The battery hatch of a cargo drone is opened after every flight, often in the rain. It needs a seal between its printed flange and the thin lid that it stands on.

- The flange has a groove in its underside, 1.7 mm deep. Its inner edge is a rectangle of 139.2 × 207.2 mm with corners of 19.6 mm radius, and its outer edge one of 152.8 × 220.8 mm with corners of 26.4 mm. Both share one centre.
- Metal stops hold flange and lid 1 mm apart.
- The lid is 1.5 mm aluminium. Four hand-turned screws at (±79, ±102) from that centre draw the flange down on it, and a stiff seal would bow it.
- The seal stays on the hatch when that is lifted.
- Yearly need: 60.

Groove and gap together leave 2.7 mm of height. Soft closed-cell foam of 4 mm fills it with a squeeze of 32 %, which leaves some travel for a lid that isn't quite flat.

The force on the lid grows with the seal's width, so the ring is only 6 mm wide. It measures 140 × 208 mm inside, with 20 mm corners, and has 0.4 mm of room on either side in its groove. The foam can spread there when pressed, and the ring drops in without stretching. It is bonded to the groove's floor.

It is laser-cut from sheet in one piece, so there is no joint to leak.

The model, in CadQuery:

```python
"""Hatch gasket. Narrow and soft, so that it doesn't bow the lid; it lies in a groove under the fairing's flange"""

import cadquery as cq

HATCH_SEAL = (140, 208, 20)
HATCH_SEAL_W = 6
HATCH_SEAL_T = 4


def grown(outline, by):
    """The sizes of a rounded rectangle, offset outward."""
    return outline[0] + 2 * by, outline[1] + 2 * by, outline[2] + by


def rounded_block(outline, thickness):
    """A plate with the outline of a rounded rectangle."""
    width, height, radius = outline
    return (
        cq.Workplane("XY")
        .rect(width, height)
        .extrude(thickness)
        .edges("|Z")
        .fillet(radius)
    )


def band(outline, start, end, thickness):
    """A strip round a rounded rectangle, between two offsets."""
    return rounded_block(grown(outline, end), thickness).cut(
        rounded_block(grown(outline, start), thickness)
    )


result = band(HATCH_SEAL, 0, HATCH_SEAL_W, HATCH_SEAL_T)
```
